The main switch of a hobby robot sits on top of two posts, where hands find it. Design the plate that carries it.

The posts are brass hexagons, 5.5 across flats and 14 mm apart, each with an M3 thread in its top. Take the midpoint between them as datum. The toggle switch is centred 6.5 mm ahead. It has an M6 bush 9 mm long, held by a nut 8 across flats, and a body 13.2 long fore and aft by 7.9 wide that hangs below between the posts. People will grab the assembly: allow 50 N pushing it backward. Provide two spare M3 holes toward the front corners. Nothing else limits the outline, but there should be no sharp corners. Yearly need: 200.

A flat plate is enough, because posts and switch all meet it at one level. It is laser-cut from 1.5 mm 5052 aluminium and tumbled, which takes the burrs off a piece that hands touch. At this thickness the M6 bush has ample thread left for its nut.

The plate is 24 wide and 19.5 long with 3 mm corners. It reaches 13.75 ahead of the posts, so that it just covers the switch's body, whose front is at 13.1. Behind the posts it extends 5.75.

The switch has a 6.2 hole. The post holes are 3.4, to take up small errors in the posts' spacing. The 50 N push lies in the plate's own plane and puts 25 N on each post's screw: 25 / (3 × 1.5) = 5.6 MPa of bearing, which is slight.

The two spare holes, also 3.4, lie 9 ahead and 7.5 to each side. That leaves 3 mm of metal between them and the switch's hole.

The part in build123d (millimetres):

```python
"""Switch plate. The midpoint between the posts is at (0, -27), ahead is -y, and the underside is at z = 0."""

from build123d import *

ALUMINIUM = 1.5
M3_WIDE_HOLE = 3.4
POST_Y = -27
POSTS = [(-7, POST_Y), (7, POST_Y)]
PLATE_W, PLATE_L, PLATE_R = 24, 19.5, 3
PLATE_Y = -31
SPARE_HOLES = [(-7.5, -36), (7.5, -36)]
SWITCH_Y = -33.5
SWITCH_D = 6

with BuildPart() as plate:
    with BuildSketch():
        with Locations((0, PLATE_Y)):
            RectangleRounded(PLATE_W, PLATE_L, PLATE_R)
    extrude(amount=ALUMINIUM)
    with Locations(*POSTS, *SPARE_HOLES):
        Hole(M3_WIDE_HOLE / 2)
    with Locations((0, SWITCH_Y)):
        Hole(SWITCH_D / 2 + 0.1)  # M6 bush of a miniature toggle switch

result = plate.part
```
